Ten surface magnets sit on a core built from identical sheets, stacked 42 mm long.

- Magnets: 3 mm thick arcs of 31 degrees, inner radius 15.33 mm, evenly spaced, with one centred at 0 degrees. They are glued on and wrapped with tape, but must be held in place while the glue cures.
- Shaft: 20 mm seat with a keyway 4 mm wide and 1.5 mm deep at 0 degrees. The sheets slide on and are glued.
- Peak torque 5 Nm, both ways; speed up to 6,000 rpm.
- The core carries the magnets' flux from pole to pole, and this flux hardly changes as the rotor turns.
- The outside must run true to the bore, since the running gap is only 0.5 mm.
- 84,000 sheets a year.

Steady flux causes little loss, so 0.5 mm M400-50A does: it is cheaper than thin sheet and needs fewer strokes. A compound die cuts bore and outline in one stroke, which keeps them true to each other.

The body is 30.6 mm across with a 20.05 mm bore, leaving 5.3 mm of iron behind the magnets.

Ten ribs stand between them, 1.2 mm wide and 0.7 mm high. The 5 degree gaps are 1.34 mm wide at the magnets' inner radius, so each magnet finds its place with under 0.1 mm of play on each side.

A tongue, 3.9 mm wide and 1.2 mm high, drives the shaft without a loose key. At peak the whole stack presses on the keyway's side with 5/0.0094 = 530 N over about 42 mm², or 13 MPa. Its tip stays 0.3 mm off the keyway's floor.

The part in FreeCAD (millimetres):

```python
"""Rotor lamination."""

import FreeCAD as App
import Part
from FreeCAD import Vector

stator_bore = 38
poles = 10
air_gap = 0.5
tape_t = 0.2
magnet_t = 3
rib_w = 1.2
rib_h = 0.7
core_seat_d = 20
core_bore = 20.05
rotor_sheet_t = 0.5
tongue_w = 3.9
tongue_h = 1.2
magnet_d = stator_bore - 2 * (air_gap + tape_t)
core_d = magnet_d - 2 * magnet_t

origin = Vector(0, 0, 0)
z_axis = Vector(0, 0, 1)

# The seam of the core lies under the first rib
core = Part.makeCylinder(core_d / 2, rotor_sheet_t)
core.rotate(origin, z_axis, 180 / poles)

ribs = []
for i in range(poles):
    rib = Part.makeBox(2 * rib_h, rib_w, rotor_sheet_t,
                       Vector(core_d / 2 - rib_h, -rib_w / 2, 0))
    rib.rotate(origin, z_axis, (180 + 360 * i) / poles)
    ribs.append(rib)

bore = Part.makeCylinder(core_bore / 2, rotor_sheet_t)
tongue = Part.makeBox(2 * tongue_h, tongue_w, rotor_sheet_t,
                      Vector(core_seat_d / 2 - tongue_h, -tongue_w / 2, 0))

result = core.multiFuse(ribs).cut(bore).fuse(tongue).removeSplitter()
Part.show(result)
```
